The shaft carries the pull of an air-driven bellows out through a sealed end wall to a link plate. Datum: the inner face of the bellows' shaft plate, z outward.

- Pull: up to 3.4 kN, always in tension; 20 mm travel, 120 cycles a minute.
- Shaft plate: seat 23 mm diameter, 3 mm deep; 16.1 mm bore, ending at z 9. The plate must be held both ways.
- Bellows: centring recess 22.1 mm diameter, 2.5 mm deep, below z 0.
- Bush and seal for a 16 mm rod: they sweep z 13 to 52; surface Ra 0.4. The seal slides on from the free end.
- Link plate: inner face at z 75.5, 12 mm thick, 10.5 mm hole, with an M10 lock nut 11.4 mm high. The shaft must be held from its end while the nut turns.
- Nothing beyond z 103.
- Clean dry air; 1,200 a year.

Because the shaft only pulls, a plain head can carry the load. It is 22 mm across, bears on the shaft plate and continues 2 mm into the bellows to centre it. A circlip groove at z 9 keeps the plate against the head when nothing pulls.

The body is 16 mm stainless steel, turned and then ground for the bush and seal. Its last 2.5 mm taper to 14.5 mm, so the seal slides on without being cut.

The taper ends in the shoulder for the link plate. Beyond it a 10 mm tail, 25 mm long, is threaded over its last 15 mm. Under 3.4 kN the thread sees 3,443 / 58 = 59 MPa, low enough for a load that repeats at every stroke.

The tip lies at z 100.5. A 5 mm hexagon socket in it takes a key, so the ground surface never needs gripping.

The model, in build123d:

```python
"""Pump shaft. It works in tension: its head pulls on the shaft plate, and a circlip keeps the plate against the head."""

from build123d import *

FLANGE_AT = 135
LINK_AT, STROKE = 189, 20  # link plates at mid stroke, and travel between the stops
HEAD_W = 34
HEAD_SPIGOT_H = 5.5
FACE_AT = HEAD_W / 2 + HEAD_SPIGOT_H
COLLAR_L = 11
FOLD_WALL = 1.5
FOLDS = 11
OUTER_GAP = 1.4
INNER_GAP = 2
FOLD_PITCH = 2 * FOLD_WALL + OUTER_GAP + INNER_GAP
CRESTS = [COLLAR_L + INNER_GAP / 2 + k * FOLD_PITCH for k in range(FOLDS)]
FLOOR_Z = CRESTS[-1] + INNER_GAP / 2
NECK_Z = FLOOR_Z + FOLD_WALL
NECK_W = 6.5
BOTTOM_T = 6
BELLOWS_L = NECK_Z + NECK_W + BOTTOM_T
DISC_AT = FACE_AT + BELLOWS_L
SPIGOT_H = 2.5
HUB_AT = FLANGE_AT - SPIGOT_H - STROKE / 2
HUB_H = HUB_AT - DISC_AT
SHAFT_D, SHAFT_L, SHAFT_HEAD_D, SHAFT_HEAD_T, SHAFT_NOSE_L = 16, LINK_AT - DISC_AT, 22, 3, 2
SHAFT_CLIP_D = 15.2
SHAFT_GROOVE_W = 1.1
LEAD_IN_D, LEAD_IN_L = 14.5, 2.5  # the cone that enters the seal
TAIL_D = 10
TAIL_L = 25
TIP_Z = SHAFT_L + TAIL_L
KEY_FLATS, KEY_L, KEY_PILOT_D, KEY_PILOT_L = 5, 5, 5.1, 7  # a hexagon key holds the shaft while its nut is turned
SHAFT_TAIL = [(TAIL_D - 2, TIP_Z), (TAIL_D, TIP_Z - 1), (TAIL_D, SHAFT_L), (LEAD_IN_D, SHAFT_L)]


def turned(outline, mode=Mode.ADD):
    """Revolves a closed outline of (diameter, z) about z."""
    with BuildSketch(Plane.XZ) as section:
        Polygon(*[(d / 2, z) for d, z in outline], align=None)
    revolve(section.sketch, Axis.Z, mode=mode)


def rounds(d, z0, z1, at=((0, 0),), bore=0, plane=Plane.XY, mode=Mode.ADD):
    """Cylinders, or rings with a bore, from z0 to z1 above a plane."""
    with BuildSketch(plane.offset(z0)) as circles:
        with Locations(*at):
            Circle(d / 2)
            if bore:
                Circle(bore / 2, mode=Mode.SUBTRACT)
    extrude(circles.sketch, z1 - z0, dir=plane.z_dir, mode=mode)


def holes(d, z0, z1, at=((0, 0),), bore=0, plane=Plane.XY):
    """Round holes, or ring grooves with a bore."""
    rounds(d, z0, z1, at, bore, plane, Mode.SUBTRACT)


def key_socket(flats, mouth, depth):
    with BuildSketch(Plane.XY.offset(mouth)) as socket:
        RegularPolygon(flats / 2, 6, major_radius=False)
    extrude(socket.sketch, -depth, mode=Mode.SUBTRACT)


with BuildPart() as shaft:
    turned([(0, TIP_Z), *SHAFT_TAIL, (SHAFT_D, SHAFT_L - LEAD_IN_L), (SHAFT_D, 0), (0, 0)])
    rounds(SHAFT_HEAD_D, -SHAFT_NOSE_L, SHAFT_HEAD_T)
    holes(SHAFT_D, HUB_H, HUB_H + SHAFT_GROOVE_W, bore=SHAFT_CLIP_D)
    holes(KEY_PILOT_D, TIP_Z - KEY_PILOT_L, TIP_Z)
    key_socket(KEY_FLATS, TIP_Z, KEY_L)

result = shaft.part
```
